- Sits on a small servo and turns a steering fin through a larger gear. Heights count from the top of the servo's collar.
- Servo: 1 N m stalled; 25-tooth spline 5.9 mm across, from 0.3 to 4.0 mm, with a shoulder at its foot.
- Fin gear: steel, 30 teeth, module 0.8, 20° pressure angle, teeth from -0.2 to 3.8 mm. The axes lie 20 mm apart and can't be adjusted.
- On top comes an 18 mm washer under an M3 screw. It overhangs the fin gear as a keeper, and must not rub on it.
- Dry air; the servo turns ±45°, with shocks when the fin is knocked.
- Volume: 300 a year.

The centre distance fixes the tooth count: 2 x 20 / 0.8 - 30 = 20 teeth, a pitch diameter of 16 mm and a torque gain of 1.5.

At stall the teeth carry 1 / 0.008 = 125 N. The two gears overlap by 3.5 mm, so the root sees 125 / (3.5 x 0.8 x 0.32) = 140 MPa. 42CrMo4 leaves ample margin for knocks that a plastic gear wouldn't have.

The gear rests on the spline's shoulder at 0.3 mm and is 4 mm wide, so its top lies at 4.3. That does two things. It stands 0.3 mm above the spline's end, so the screw clamps the gear and not the spline, and it lifts the washer 0.5 mm clear of the fin gear.

Fixed centres need some play, so each tooth is 0.1 mm thinner than nominal. The blank is turned and drilled, the spline broached to 5.94 mm and the teeth hobbed. No hub is needed, which keeps it a plain disc.

CAD program (FreeCAD, mm):

```python
"""Leader gear. z = 0 is its lower face, 0.3 mm above the top of the servo's collar."""

import math
import FreeCAD as App
import Part
from FreeCAD import Vector

MODULE = 0.8
LEADER_TEETH = 20
GEAR_W = 4
BACKLASH = 0.1
SPLINE_D = 5.9
sin, cos = (lambda a, f=f: f(math.radians(a)) for f in (math.sin, math.cos))


def outline(corners):
    """A closed face. A corner is a point; a pair of points is an arc through the first to the second."""
    edges = []
    here = corners[0]
    for corner in corners[1:]:
        if isinstance(corner, tuple):
            edges.append(Part.Arc(here, *corner).toShape())
            here = corner[1]
        else:
            edges.append(Part.LineSegment(here, corner).toShape())
            here = corner
    if here.distanceToPoint(corners[0]) > 1e-6:
        edges.append(Part.LineSegment(here, corners[0]).toShape())
    return Part.Face(Part.Wire(edges))


def tip_radius(teeth):
    return MODULE * (teeth + 2) / 2


def spur_teeth(teeth):
    """Involute teeth of 20 degrees, one centred on +X."""
    pitch_r, tip_r = MODULE * teeth / 2, tip_radius(teeth)
    base_r, root_r = pitch_r * cos(20), pitch_r - 1.25 * MODULE
    involute = lambda r: math.degrees(math.sqrt((r / base_r) ** 2 - 1) - math.acos(base_r / r))
    half = lambda r: math.degrees((math.pi * MODULE - 2 * BACKLASH) / 4 / pitch_r) + involute(pitch_r) - involute(max(r, base_r))
    at = lambda r, a: Vector(r * cos(a), r * sin(a), 0)
    corners, step = [at(root_r, -half(base_r))], 360 / teeth
    for a in (k * step for k in range(teeth)):
        corners += [at(base_r, a - half(base_r)), (at(pitch_r, a - half(pitch_r)), at(tip_r, a - half(tip_r))),
                    (at(tip_r, a), at(tip_r, a + half(tip_r))), (at(pitch_r, a + half(pitch_r)), at(base_r, a + half(base_r))),
                    at(root_r, a + half(base_r)), (at(root_r, a + step / 2), at(root_r, a + step - half(base_r)))]
    return outline(corners)


def spline_corners(d):
    return [Vector((d / 2 - 0.3 * (k % 2)) * cos(k * 7.2), (d / 2 - 0.3 * (k % 2)) * sin(k * 7.2), 0) for k in range(50)]


SPLINE_BORE = SPLINE_D + 0.04

gear = spur_teeth(LEADER_TEETH).extrude(Vector(0, 0, GEAR_W))
gear = gear.cut(outline(spline_corners(SPLINE_BORE)).extrude(Vector(0, 0, GEAR_W)))

result = gear
Part.show(result)
```
